Grippers bolt to the last turning face of a palletizing robot, and dealers change them often. Design that face. The reducer's output face is the datum.

- Tool side, to ISO 9409-1-80-6-M8: six M8 on an 80 mm circle, one 8 mm dowel hole on it, spigot 100 h8, recess 50 H7. The tool face lies 21 mm out.
- Robot side: an output disc 90 mm across, with six M6 threads on a 66 mm circle and a locating pin whose 4 mm shank is pressed into this part on the same circle, halfway between two of the threads. A 12 mm bore in the disc's middle leads to the reducer's grease; the O-ring round it, 16 x 2 mm, lies in the disc's face and seals on this part.
- The reducer's fixed housing, 113 mm across, ends 4 mm behind the datum. Nothing may touch it.
- The load is 60 kg, or 1,500 N when braked.
- A mark on the rim shows the zero position.
- Washed down now and then, and never painted on the fits.
- 300 a year.

The fits have to stay bare and still not rust, so I choose stainless 303, which also turns and taps well. The part is turned from bar, tool face first, and the holes are made on the mill.

Behind, a recess 90 mm across and 3 mm deep slips over the output disc and centres the flange. Its skirt stops 1 mm short of the fixed housing and has the same 113 mm diameter, which shields the gap. The recess's floor has no hole in its middle, so it closes the reducer's bore and the O-ring seals on it.

Two rings of screws have to share one face. I turn the M6 ring by 15° against the M8 holes, so that each M6 counterbore keeps 2.3 mm of metal to the nearest M8 hole, and one of them as much to the dowel hole. The M6 heads are sunk 7 mm, below the tool face. The M8 threads are 13 mm deep and blind. The hole for the pin goes right through, and a 3 mm dimple on the rim marks zero.

CAD program (OpenSCAD, mm):

```openscad
// Tool flange.

$fn = 96;

FLANGE_OUT = 195;  // wrist centre to the tool face
LEAD = 0.8;  // lead-in chamfer of seats and spigots
M6_CLEAR = 6.6;
M6_SINK = 11;
M8_PITCH = 1.25;
M8_CORE = 6.8;
WRIST_NOSE = 110;
CASE_6_NOSE = 113;
ADAPTER_THICK = 12;
OUTPUT_6 = 90;
OUTPUT_6_LONG = 52;
DIAMOND_SHANK = 4;
TOOL_PCD = 80;
TOOL_SPIGOT = 100;
TOOL_SPIGOT_HIGH = 6;
TOOL_RECESS = 50;
TOOL_RECESS_DEEP = 8;
TOOL_PLAY = 0.03;  // the middle of h8
OUTPUT_6_PCD = 66;
OUTPUT_6_START = 15;

// angle of the drills' points on mill and lathe, and on the drill press
POINT = 140;
JIG_POINT = 118;

CASE_6_AT = WRIST_NOSE + ADAPTER_THICK;
TOOL_AT = CASE_6_AT + OUTPUT_6_LONG;  // the tool flange lies on the output here
TOOL_HIGH = FLANGE_OUT - TOOL_AT;

// Half section: corners (radius, height) or (radius, height, chamfer)
TOOL_SECTION = [
    [0, 0],
    [OUTPUT_6 / 2, 0],
    [OUTPUT_6 / 2, -3, LEAD],
    [CASE_6_NOSE / 2, -3, 0.5],
    [CASE_6_NOSE / 2, TOOL_HIGH - TOOL_SPIGOT_HIGH, 1.5],
    [(TOOL_SPIGOT - TOOL_PLAY) / 2, TOOL_HIGH - TOOL_SPIGOT_HIGH],
    [(TOOL_SPIGOT - TOOL_PLAY) / 2, TOOL_HIGH, 1],
    [TOOL_RECESS / 2, TOOL_HIGH, 1],
    [TOOL_RECESS / 2, TOOL_HIGH - TOOL_RECESS_DEEP],
    [0, TOOL_HIGH - TOOL_RECESS_DEEP]
];

// Where an outline enters and leaves a corner.
function corner(before, at, after) =
    len(at) < 3 ? [at] :
    [for (p = [before, after])
        let (way = [p[0] - at[0], p[1] - at[1]])
        [at[0], at[1]] + at[2] * way / norm(way)];

function corners(points) =
    let (n = len(points))
    [for (k = [0 : n - 1])
        each corner(points[(k + n - 1) % n], points[k], points[(k + 1) % n])];

// Places a tool on a bolt circle in the tool face.
module circle_of(pcd, count = 1, start = 0) {
    for (k = [0 : count - 1])
        rotate([0, 0, start + 360 * k / count])
            translate([pcd / 2, 0, TOOL_HIGH])
                children();
}

// Cylindrical cut from the face at z = 0 down.
module bore(d, deep) {
    translate([0, 0, -deep])
        cylinder(d = d, h = deep + 1);
}

// Blind hole with the drill's point below its full depth.
module drill(d, deep, point = POINT) {
    rotate_extrude()
        polygon([
            [0, -deep - d / 2 / tan(point / 2)],
            [d / 2, -deep],
            [d / 2, 1],
            [0, 1]
        ]);
}

module tapped(d, core, pitch, deep) {
    drill(core, deep + ceil(2.5 * pitch));
    bore(d, deep);
}

module reamed(d, deep) {
    drill(d - 0.15, deep + 1);
    bore(d, deep + 1);
}

difference() {
    rotate_extrude($fn = 192)
        polygon(corners(TOOL_SECTION));

    // output screws
    circle_of(OUTPUT_6_PCD, 6, OUTPUT_6_START) {
        bore(M6_CLEAR, TOOL_HIGH + 1);
        bore(M6_SINK, 7);
    }

    // tool screws
    circle_of(TOOL_PCD, 6, 30)
        tapped(8, M8_CORE, M8_PITCH, 13);

    // tool dowel
    circle_of(TOOL_PCD)
        reamed(8, 10);

    // output dowel
    circle_of(OUTPUT_6_PCD, start = -OUTPUT_6_START)
        bore(DIAMOND_SHANK, TOOL_HIGH + 1);

    // zero mark
    translate([CASE_6_NOSE / 2, 0, 1])
        rotate([0, 90, 0])
            drill(3, 1, JIG_POINT);
}
```
